A single-board computer sits in the open on a rover's deck. It wants a cover above it that keeps hands, tools and falling leaves off.
- Board: 85 x 56 mm, using 4 W with no fan. The datum is its centre.
- Four hexagon spacers stand on it at x -39 and 19, y ±24.5. They end 25 mm above the board, each with an M2.5 thread 8 mm deep.
- The processor is at (-12, 3). The tallest sockets, at the +x end, rise 16 mm.
- Plugs go in from the sides and must stay reachable with the cover on.
- It must not short the board's bare pins if it is pushed down.
- Greenhouse air up to summer heat, no direct watering. 20 needed a year.

The spacers already set the height, 9 mm above the tallest socket, so a flat plate does the job and leaves all four sides open for plugs. Blue acrylic, 3 mm thick, doesn't conduct, so it can't short the pins, and is laser-cut in one step.

The plate is 96 x 66 mm with 4 mm corners. It overhangs the board by 5.5 mm at the ends and 5 mm at the sides, enough to take a knock before the board does. Four 2.9 mm holes pass the M2.5 screws; at 8 mm long, these keep 5 mm of thread.

Warm air must get out upward. Five slots of 30 x 3.5 mm, 8 mm apart, lie round x -10, over the processor. Together they open about 510 mm², with 4.5 mm of plate left between them. They also let drips through, which is acceptable only because the rover isn't out during watering.

The part in FreeCAD (millimetres):

```python
"""Case top."""

import FreeCAD as App
import Part
from FreeCAD import Vector

PI_HOLES = [(x, y) for x in (-39, 19) for y in (-24.5, 24.5)]  # Raspberry Pi: M2.5 at 58 x 49
CASE = (96, 66)
CASE_T = 3


def slot(x, length, width):
    r = width / 2
    y = length / 2 - r
    wire = Part.Wire([
        Part.LineSegment(Vector(x + r, -y, 0), Vector(x + r, y, 0)).toShape(),
        Part.Arc(Vector(x + r, y, 0), Vector(x, y + r, 0), Vector(x - r, y, 0)).toShape(),
        Part.LineSegment(Vector(x - r, y, 0), Vector(x - r, -y, 0)).toShape(),
        Part.Arc(Vector(x - r, -y, 0), Vector(x, -y - r, 0), Vector(x + r, -y, 0)).toShape(),
    ])
    return Part.Face(wire).extrude(Vector(0, 0, CASE_T))


plate = Part.makeBox(*CASE, CASE_T, Vector(-CASE[0] / 2, -CASE[1] / 2, 0))
plate = plate.makeFillet(4, [e for e in plate.Edges if e.BoundBox.ZLength > CASE_T / 2])

holes = [Part.makeCylinder(2.9 / 2, CASE_T, Vector(x, y, 0)) for x, y in PI_HOLES]
vents = [slot(-10 + 8 * i, 30, 3.5) for i in range(-2, 3)]  # vents

result = plate.cut(holes + vents)
Part.show(result)
```
